Design the middle shelf of a restaurant robot, from which guests take their plates on either side.

Positions from the shelf's centre, x across the robot and y along it:
- It carries 10 kg: two 220 mm plates side by side across the robot.
- It rests on two level ledges, each 316 mm long in x, reaching from y = 170 to 194 mm at either end.
- Each ledge has 5.5 mm holes at x = ±120, y = 177.5 mm, for M4 screws from below.
- It slides in and out sideways, between trims 382 mm apart.
- It is washed daily, so its top must be smooth and without holes.
- Guests brush past its edges.
- 200 a year.

Two plates need 440 mm across, more than the ledges' 316, so the shelf overhangs them. Its sides bow out to 488 mm in the middle, without a sharp point at the widest place. Along the robot it measures 379 mm, which leaves 1.5 mm at each end as it slides between the trims.

It is routed from 12 mm acrylic sheet, which washes easily and is coloured right through. With 100 N in the middle of the 340 mm span, and 400 mm of its width counted, it sags about 0.5 mm.

The thickness also keeps the top unbroken. Four blind holes in the underside, 5 mm wide and 8 deep before the drill's point, take brass M4 inserts 6 mm long, and about 2.5 mm of acrylic stays above them. The screws therefore never wear a thread in the plastic.

With square edges and four pointed corners, as the router leaves them, the shelf would scratch guests who brush past it. Its top and bottom edges are therefore rounded to a radius of 2 mm all the way round, and its corners to 10 mm in plan.

The part in CadQuery (millimetres):

```python
"""Middle shelf."""

import math
import cadquery as cq

RING_Z = 781
OVAL = [(1480, 6), (400, 20), (150, 75), (260, 90)]  # the inside of the robot's ring, seen from the side: radius, and the angle at which each arc ends
SHELF_T = 12
SHELF_TOPS = (924, 685)
SHELF_BOW = (140, 104, 215)
SHELF_PLAY = 6
SHELF_SCREW = (120, 12)
SHELF_CORNER, SHELF_EDGE = 10, 2  # guests brush past: radius of the corners in plan, and of the top and bottom edges
SIDES = (1, -1)


def sin(degrees):
    return math.sin(math.radians(degrees))


def cos(degrees):
    return math.cos(math.radians(degrees))


def tan(degrees):
    return math.tan(math.radians(degrees))


def corners(x, y):
    return [(x, y), (-x, y), (-x, -y), (x, -y)]


def oval(angle, out=0):
    """y and z of the rear half of the oval, where its normal stands at angle."""
    y, z, start = 0, 0, 0
    for radius, end in OVAL:
        y += radius * (cos(max(start, min(abs(angle), end))) - cos(end))
        z += radius * (sin(max(start, min(abs(angle), end))) - sin(start))
        start = end
    return y + out * cos(angle), math.copysign(z, angle) + out * sin(angle)


def oval_angle(z):
    """The angle at which the oval is at height z above the floor."""
    low, high = -90, 90
    for _ in range(40):
        middle = (low + high) / 2
        low, high = (middle, high) if RING_Z + oval(middle)[1] < z else (low, middle)
    return middle


def shelf_half(top):
    """Half the length of an upper shelf: it passes between the trims."""
    return round(min(oval(oval_angle(z))[0] for z in (top, top - SHELF_T)) - SHELF_PLAY, 1)


def shelf_holes(top):
    return corners(SHELF_SCREW[0], shelf_half(top) - SHELF_SCREW[1])


INSERT_L = 6
SHELF_INSERT_HOLE = (5, INSERT_L + 2)


def drilled(d, depth):
    """A blind hole up from z = 0, with the drill's point."""
    profile = [(0, 0), (d / 2, 0), (d / 2, depth), (0, depth + d / 2 / tan(59))]
    return cq.Workplane("XZ").polyline(profile).close().revolve(360, (0, 0, 0), (0, 1, 0))


def bowed(bow, half_length):
    """A shelf's plan: straight ends, and sides that bow out."""
    centre, across, along = bow
    sweep_angle = math.degrees(math.asin(half_length / along))
    right, left = [
        [(side * (centre + across * cos(t)), side * along * sin(t)) for t in [sweep_angle * k / 8 for k in range(-8, 9)]]
        for side in SIDES
    ]
    return cq.Workplane("XY").spline(right).lineTo(*left[0]).spline(left).close()


top = SHELF_TOPS[1]

shelf = (
    bowed(SHELF_BOW, shelf_half(top))
    .extrude(SHELF_T)
    .edges("|Z")
    .fillet(SHELF_CORNER)
    .faces("|Z")
    .edges()
    .fillet(SHELF_EDGE)
)

insert_hole = drilled(*SHELF_INSERT_HOLE).val()
holes = cq.Workplane("XY").pushPoints(shelf_holes(top)).eachpoint(lambda loc: insert_hole.moved(loc))

result = shelf.cut(holes)
```
